Seal the joint between a robot's raised deck and the roof of its shell.

- Datum: the roof plane, with x across and y to the rear.
- Deck foot: a rim 6.5 mm wide. Its outer edge runs from x −150 to 150 and y −176 to 155, corners R52.
- Roof: formed and painted plastic. The opening inside the rim reaches x ±120 and y ±126, corners R20.
- The deck carries only its own weight and small lights. It has no screws: this joint also holds it to the roof.
- Rain jets to IP55, full sun, years without attention.
- The joint is seen from outside, so nothing may stick out.
- 100 a year.

The rim is flat and the roof plane is flat, so a flat ring will do. EPDM stands sun and rain, and 1 mm sheet is laser-cut without a tool.

The outer edge lies 3.5 mm inside the deck's, so no rubber shows. The ring is 7.5 mm wide, and 3 mm of it lie under the rim. It reaches about 4.5 mm further in, so a deck set down 2 mm off its place still stands on at least 1 mm of rubber all round. Its inner edge stays at least 17 mm from the roof's opening.

A formed roof is never quite flat, and a thin ring under so light a deck would not be squeezed shut everywhere. I therefore bed both faces in polyurethane sealant: the rubber keeps the joint's thickness even, and the sealant fills what is left. The corners follow the deck's, 48.5 mm outside and 41 inside.

The rubber can't be what holds the deck: polyurethane sealant grips EPDM poorly, and a ring that ran out to 0.3 mm from the deck's edge would leave only that 0.3 mm of the 6.5 mm rim to join deck and roof directly. That is why the outer edge stands 3.5 mm in. Sealant fills this strip flush and bonds the deck straight to the roof, over about 1160 x 3.5 = 4060 mm²; even at 0.1 N/mm² that holds 400 N, far more than the deck and its lights weigh. The rubber under the other 3 mm of the rim sets the thickness.

CAD program (CadQuery, mm):

```python
"""Deck gasket."""

import cadquery as cq

DECK_GASKET_T = 1
DECK_FOOT, DECK_FOOT_R = (150, -176, 155), 52  # half width, front, rear


def deck_plan(size, radius, inset, thickness):
    half, front, rear = size
    return (
        cq.Workplane("XY")
        .center(0, (front + rear) / 2)
        .rect(2 * (half - inset), rear - front - 2 * inset)
        .extrude(thickness)
        .edges("|Z")
        .fillet(radius - inset)
    )


gasket = deck_plan(DECK_FOOT, DECK_FOOT_R, 3.5, DECK_GASKET_T)  # outside it, sealant bonds the deck to the roof
gasket = gasket.cut(deck_plan(DECK_FOOT, DECK_FOOT_R, 11, DECK_GASKET_T))

result = gasket
```
